A tape track's front rail moves sideways on three horizontal rods that hang under a deck. One carriage on each rod joins it to the rail. Heights are from the rod's axis, in millimetres.
- It holds a bought linear ball bush, 19 × 29 for a 10 rod, and at each end of that a felt wiper ring 19.5 across and 2.5 thick.
- The deck's underside is at 16 and its top at 26. Over the rod it has a slot 11 wide and 91 long.
- The rail's underside is at 42. The rail is 20 wide and is screwed down from above by two M4 screws, 10 apart along the rod.
- Travel is 64 and ends against the rod holders, whose faces are 98 apart.
- The operator's forearms can push with 50 N in any direction at height 62, all on one carriage.
- 360 a year.

The carriage has to grip a 19 bush below the deck and reach the rail through a slot only 11 wide. That gives a square body with a thin tongue, milled in one piece from 6061-T6 and anodised.

The body is 34 long. This holds the bush and both felts (29 + 2 × 2.5), and it also leaves exactly 98 − 34 = 64 of travel, so the end faces serve as stops. At 26 square it has 3.5 of wall round the bore and passes 3 under the deck. A single bore of 18.99 runs right through: it holds the bush by a light press and squeezes the felts.

The tongue is 9 × 20, with 1 of air on either side in the slot. Its two M4 threads, 12 deep, keep 2.5 of wall. A push of 50 N acts 49 above the tongue's root, where it causes 50 × 49 / (20 × 9² / 6) = 9 MPa.

The part in build123d (millimetres):

```python
"""Carriage. Origin on the rod; the tongue rises through the deck's slot."""

from build123d import *

RIGHT = (1, 0, 0)
BACK = (0, 1, 0)
UP = (0, 0, 1)
DOWN = (0, 0, -1)
SIDES = (1, -1)
GRIP = 0.01  # comes off a bore that holds a bearing
LEAD_IN = 0.4  # chamfer at the mouth of a bearing's or bush's seat
RAIL = 20
RAIL_Z = 126
SLOT_W = 11
ROD_Z = 84
TONGUE_HOLES = 10
BALL_BUSH, WIPER_T = (19, 29), 2.5  # LM10UU
CARRIAGE_W, CARRIAGE_L = 26, BALL_BUSH[1] + 2 * WIPER_T


def about(size, middle=0):
    return middle - size / 2, middle + size / 2


def at(point, way=UP):
    """A place whose z points along way; its x stays along x where it can."""
    return Location(Plane(origin=point, x_dir=BACK if abs(way[0]) > 0.9 else RIGHT, z_dir=way))


def block(x, y, z, mode=Mode.ADD):
    with Locations((min(x), min(y), min(z))):
        Box(*(abs(b - a) for a, b in (x, y, z)), align=Align.MIN, mode=mode)


def boss(d, points, way, length, mode=Mode.ADD):
    with Locations(*[at(p, way) for p in points]):
        Cylinder(d / 2, length, align=(Align.CENTER, Align.CENTER, Align.MIN), mode=mode)


def drill(d, points, way, depth):
    """Plain holes; a tapped hole is drawn at its thread's diameter."""
    boss(d, points, way, depth, Mode.SUBTRACT)


def bore_seat(d, point, way, depth):
    """A bore for a bearing or bush, with a lead-in."""
    drill(d, [point], way, depth)
    with Locations(at(point, way)):
        Cone(d / 2 + LEAD_IN, d / 2, LEAD_IN, align=(Align.CENTER, Align.CENTER, Align.MIN), mode=Mode.SUBTRACT)


top = RAIL_Z - ROD_Z
with BuildPart() as piece:
    block(about(CARRIAGE_W), about(CARRIAGE_L), about(CARRIAGE_W))
    block(about(SLOT_W - 2), about(RAIL), (0, top))
    for side in SIDES:
        bore_seat(BALL_BUSH[0] - GRIP, (0, side * CARRIAGE_L / 2, 0), (0, -side, 0), CARRIAGE_L)
    drill(4, [(0, y, top) for y in about(TONGUE_HOLES)], DOWN, 12)

result = piece.part
```
